In a robot's hollow joint this tube leads the wires through the spinning motor shaft and turns an encoder ring with the joint's output. Datum: the motor-side face of a steel ring on the output, z toward the motor.
- Steel ring: bore 19.04 mm, z = −8.5 to 0. The tube is held here only, for good, and its height must be set by this face.
- Output flange: bore 19.03 mm, must slide off the tube for service. A wire mouth fills the bore below z = −32.4.
- Rubber seal for a 20 mm shaft at z = 2 to 8.
- Motor shaft: bore 21 mm, z = 8 to 70.6, 3,000 rpm. No contact.
- Encoder ring: bore 18.98 mm, 2 mm thick, underside at z = 71.2. It must run true, 0.6 mm from its read heads.
- A wire mouth on the circuit board starts at z = 74.8.
- A plastic liner of 17.8 mm goes inside.
- Grease at one end; 12,000 a year.

Between the 17.8 mm liner and the shaft's 21 mm bore there is room for a thin tube only. Outside it is 20 mm, which leaves 0.5 mm all round to the spinning shaft, and its 18 mm bore takes the liner.

Both ends are stepped down to 19 mm, and the two shoulders do the locating. The lower one stands on the steel ring at z = 0. The upper one, at 71.2 mm, sets the encoder ring's height and so its reading gap. The lower end is bonded into the ring and slides in the flange with 0.03 mm of play. The encoder ring is pressed on with only 0.02 mm, because the wall under it is 0.5 mm.

The tube is 105.5 mm long, from z = −32 to 73.5, just short of both wire mouths.

It is sawn from drawn stainless tube and turned. Root, shank and ring seat are then ground together between centres, so the encoder ring runs true to the end held in the output. Stainless steel needs no plating on these ground fits.

The model, in CadQuery:

```python
"""Large guide tube. z points as in the brief, but the brief's z = 0, the motor-side face of the steel ring (here the cup ring), lies at z = -31.2."""

import cadquery as cq

WIRE_MOUTH = dict(stem=3, gap=0.4)  # in the output flange: short of the guide tube
MODULE = dict(
    bottom=-62.6,
    roller=(50, 110, 14),  # crossed roller bearing
    web=6,  # of the output flange
    cup_lift=1.6,
    cup_boss=(40, 5.3),
    cup_ring_t=8.5,
    guide=(20, 1),  # wire guide tube
    shield_z=25,
    shield_t=4,
    board_post=15,
)


def module(sizes):
    """One size of joint, with the heights that follow from its stack of parts."""
    s = type("Module", (), dict(sizes))
    s.roller_z = s.bottom + 2
    s.roller_top = s.roller_z + s.roller[2]
    s.web_z = s.roller_z - s.web
    s.cup_z = s.roller_top + s.cup_lift
    s.board_z = s.shield_z + s.shield_t + s.board_post
    s.ring_z = (s.board_z - 6.6, s.board_z - 4)  # undersides of the two encoder rings
    s.guide_z = (s.web_z + WIRE_MOUTH["stem"] + WIRE_MOUTH["gap"], s.ring_z[1] + RING_T + 0.3)
    s.guide_seat, s.guide_step = s.guide[0] - 1, s.cup_z + s.cup_boss[1] + s.cup_ring_t
    return s


RING_T = 2
LARGE = module(MODULE)


def guide_tube_outline(s):
    """It turns with the output, and stands free in the motor shaft, 0.5 clear all round. One shoulder stands on the cup ring, and the other sets the encoder ring's reading gap."""
    hole, seat, r, (low, high) = s.guide[0] / 2 - s.guide[1], s.guide_seat / 2, s.guide[0] / 2, s.guide_z
    return [(hole, low), (seat, low), (seat, s.guide_step), (r, s.guide_step), (r, s.ring_z[1]), (seat, s.ring_z[1]), (seat, high), (hole, high)]


corners = guide_tube_outline(LARGE)

result = (
    cq.Workplane("XZ")
    .polyline(corners)
    .close()
    .revolve(360, (0, 0, 0), (0, 1, 0))
    # outer edges of both ends
    .faces("<Z or >Z")
    .edges(cq.selectors.RadiusNthSelector(1))
    .chamfer(0.2)
)
```
